This piece holds a lathe's bar puller in a 25 mm DIN 1835 B side-lock holder and anchors its setting rod. Heights run forward from the holder's face: clamping screws press on a 12 mm flat centred at −24 and on another from −39 back, both 23 mm from the opposite side; a ring of 47 mm bore and 51 mm outside fills +4 to +15; at +15 sits a head with a 24 H7 bore, a 3 mm dowel at 17 mm radius on the flats' side, and four M4 threads on a 36 mm circle, at 45° and 135° to either side of the dowel, for screws with 4 mm heads. The rod has an M10 × 0.75 thread, whose end comes back to −17, and an 11.94 mm journal, stopped at +1 and wiped by an 11.5 × 1.5 O-ring. An M6 screw and 4.9 mm pad lock it at +10.8, opposite the flats, through a 7 mm hole in the ring. The rod pulls forward with 4.4 kN, amid coolant and chips. Yearly need: 2,000.

The holder's screws press hard on the flats, while the front needs accurate bores and threads. I turn it from 16MnCr5 and case-harden only its outside behind the shoulder, so the threads stay tough.

The 25 mm shank is relieved to 24.7 mm in the middle, which leaves two lands to grind. It is 52 mm long, with both flats placed from the shoulder. A 4 mm lip backs the ring, and a 46.9 mm hub carries it. A 23.96 mm spigot centres the head.

The 12 mm guide ends at +1, so its floor is the journal's stop. Below it the thread runs to −18.5, clear of the rod's end. The O-ring's groove is 14.4 mm across: (14.4 − 11.94) / 2 = 1.23 mm, which squeezes the 1.5 mm cord by 18%.

The screw heads sit in 5 mm deep sinks, 1 mm below the shoulder. The lock's hole is plain at 5 mm near the rod and threaded only from 10.5 mm off the axis.

The part in CadQuery (millimetres):

```python
"""Shank: z runs forward from its rear end, so the holder's face is at z = 52. The flats face +Y."""

import math
import cadquery as cq

BODY_D = 51
SHANK_L = 52
LIP_L = 4
RING_L = 11
RING_Z = SHANK_L + LIP_L
HEAD_Z = RING_Z + RING_L
LEAD = 0.4  # chamfer on spigots, seats and bores
ROOT_R = 0.6  # roots of hub and spigot; the bores of ring and head are chamfered to clear them
DRILL_POINT = 118  # degrees
SHANK_D = 25
SHANK_CHAMFER = 1.2
WAIST_D = 24.7  # relieved between the two ground lands
WAIST_FROM, WAIST_TO = 15.5, 35.5
WAIST_RAMP = 45  # degrees
NECK_D, NECK_L, NECK_R = 24.6, 2.5, 1  # grinding undercut under the shoulder
LIP_R = 3
FLAT_DEPTH = 2  # leaves 23 to the opposite side; flanks at 45 degrees
FLAT_L, FLAT_BEHIND = 12, 24  # first flat: its length, and its middle behind the shoulder
END_FLAT_BEHIND = 39  # the second flat runs from here out to the end
FLAT_Z = SHANK_L - FLAT_BEHIND
END_FLAT_L = SHANK_L - END_FLAT_BEHIND
RING_BORE, RING_PLAY = 47, 0.1  # a slip fit, with room for retaining compound
HUB_D = RING_BORE - RING_PLAY  # seat of the ring
SPIGOT_L, SPIGOT_PLAY = 2.5, 0.04  # centres the head
SPIGOT_Z = HEAD_Z + SPIGOT_L
CENTRE_D = 5  # 60 degree centre hole for the grinder
GUIDE_D, GUIDE_L = 12, 16.5  # guides the rod's journal; its floor is the journal's rear stop
GUIDE_Z = SPIGOT_Z - GUIDE_L
NUT_TAP_L, NUT_DRILL_L, NUT_CORE_D = 19.5, 22, 9.3  # the rod's thread below that floor: greased, and blind; it breathes past the slack lock screw
GLAND_D, GLAND_W, GLAND_BEHIND = 14.4, 2, 1.2  # squeezes the O-ring by 18%
SEAL_Z = SPIGOT_Z - GLAND_BEHIND - GLAND_W / 2
BOLT_CIRCLE, BOLT_COUNT, BOLT_START = 36, 4, 45  # the dowel stands midway between two of them
BOLT_HOLE_D, BOLT_SINK_D, BOLT_SINK_L = 4.5, 8, 5  # the heads lie below the shoulder
HARDENED_DOWEL_PIN_D = 3  # ISO 8734, m6: clocks the head to the flats
DOWEL_Y, DOWEL_IN = 17, 6  # it stands on the floor of a reamed seat in the hub, and the head shuts it in
DOWEL_PILOT_D, DOWEL_PILOT_L = 2.7, 6.6
BORE_D = 24
ROD_D = 10
LOCK_D = 6
LOCK_PITCH = 1
LOCK_Z = HEAD_Z - 4.2
LOCK_TAP_TO = 10.5


def tan(degrees):
    return math.tan(math.radians(degrees))


def point_length(d):
    return d / 2 / tan(DRILL_POINT / 2)


def corner(x, z):
    """Selects the sketch's vertex nearest to this place."""
    return cq.selectors.NearestToPointSelector((x, z, 0))


def drilled(part, origin, d, depth, mouth):
    """Cuts a blind hole with its drill point, and a chamfered mouth, down into the part."""
    hole = (
        cq.Workplane("XZ", origin=origin)
        .polyline([(0, 0), (d / 2 + mouth, 0), (d / 2, -mouth), (d / 2, -depth), (0, -depth - point_length(d))])
        .close()
        .revolve(360, (0, 0, 0), (0, 1, 0))
    )
    return part.cut(hole)


def shank_outline():
    """(radius, z) along the shank, from its end to the shoulder."""
    r, waist, neck = SHANK_D / 2, WAIST_D / 2, NECK_D / 2
    waist_ramp, neck_ramp = (r - waist) / tan(WAIST_RAMP), (r - neck) / tan(WAIST_RAMP)
    neck_from = SHANK_L - NECK_L + neck_ramp
    return [(r - SHANK_CHAMFER, 0), (r, SHANK_CHAMFER), (r, WAIST_FROM - waist_ramp), (waist, WAIST_FROM), (waist, WAIST_TO),
            (r, WAIST_TO + waist_ramp), (r, neck_from - neck_ramp), (neck, neck_from), (neck, SHANK_L)]


spigot_r, guide_r, core_r, nut_r = (BORE_D - SPIGOT_PLAY) / 2, GUIDE_D / 2, NUT_CORE_D / 2, ROD_D / 2
tapped, cored = GUIDE_Z - NUT_TAP_L, GUIDE_Z - NUT_DRILL_L
outline = [
    (0, CENTRE_D / 2 / tan(30)), (CENTRE_D / 2, 0), *shank_outline(), (BODY_D / 2, SHANK_L), (BODY_D / 2, RING_Z), (HUB_D / 2, RING_Z),
    (HUB_D / 2, HEAD_Z - LEAD), (HUB_D / 2 - LEAD, HEAD_Z), (spigot_r, HEAD_Z), (spigot_r, SPIGOT_Z - LEAD), (spigot_r - LEAD, SPIGOT_Z),
    (guide_r + LEAD, SPIGOT_Z), (guide_r, SPIGOT_Z - LEAD), (guide_r, GUIDE_Z), (nut_r, GUIDE_Z), (nut_r, tapped), (core_r, tapped),
    (core_r, cored), (0, cored - point_length(NUT_CORE_D)),
]
profile = (
    cq.Sketch()
    .polygon(outline + outline[:1])
    .vertices(corner(BODY_D / 2, SHANK_L))
    .fillet(LIP_R)
    .reset()
    .vertices(corner(NECK_D / 2, SHANK_L))
    .fillet(NECK_R)
    .reset()
    .vertices(corner(HUB_D / 2, RING_Z) + corner(spigot_r, HEAD_Z))
    .fillet(ROOT_R)
    .reset()
)
shank = cq.Workplane("XZ").placeSketch(profile).revolve(360, (0, 0, 0), (0, 1, 0))
shank = shank.cut(cq.Workplane("XY", origin=(0, 0, SEAL_Z)).cylinder(GLAND_W, GLAND_D / 2))

floor, outside = SHANK_D / 2 - FLAT_DEPTH, SHANK_D / 2 + FLAT_DEPTH
for middle, length in ((FLAT_Z, FLAT_L), (0, 2 * END_FLAT_L)):
    inner, outer = length / 2, length / 2 + 2 * FLAT_DEPTH
    flat = (
        cq.Workplane("YZ")
        .polyline([(floor, middle - inner), (outside, middle - outer), (outside, middle + outer), (floor, middle + inner)])
        .close()
        .extrude(SHANK_D / 2, both=True)
    )
    shank = shank.cut(flat)

bolts = (
    cq.Workplane("XY", origin=(0, 0, SHANK_L))
    .polarArray(BOLT_CIRCLE / 2, BOLT_START, 360, BOLT_COUNT)
    .circle(BOLT_HOLE_D / 2)
    .extrude(HEAD_Z - SHANK_L)
)
sinks = (
    cq.Workplane("XY", origin=(0, 0, SHANK_L))
    .polarArray(BOLT_CIRCLE / 2, BOLT_START, 360, BOLT_COUNT)
    .circle(BOLT_SINK_D / 2)
    .extrude(BOLT_SINK_L)
)
shank = shank.cut(sinks).cut(bolts)

shank = drilled(shank, (0, DOWEL_Y, HEAD_Z), DOWEL_PILOT_D, DOWEL_PILOT_L, LEAD)
shank = shank.cut(cq.Workplane("XY", origin=(0, DOWEL_Y, HEAD_Z)).circle(HARDENED_DOWEL_PIN_D / 2).extrude(-DOWEL_IN))

lock_core = cq.Workplane("XZ", origin=(0, 0, LOCK_Z)).circle((LOCK_D - LOCK_PITCH) / 2).extrude(BODY_D / 2)
lock_thread = cq.Workplane("XZ", origin=(0, -LOCK_TAP_TO, LOCK_Z)).circle(LOCK_D / 2).extrude(BODY_D / 2)
shank = shank.cut(lock_core).cut(lock_thread)

result = shank
```
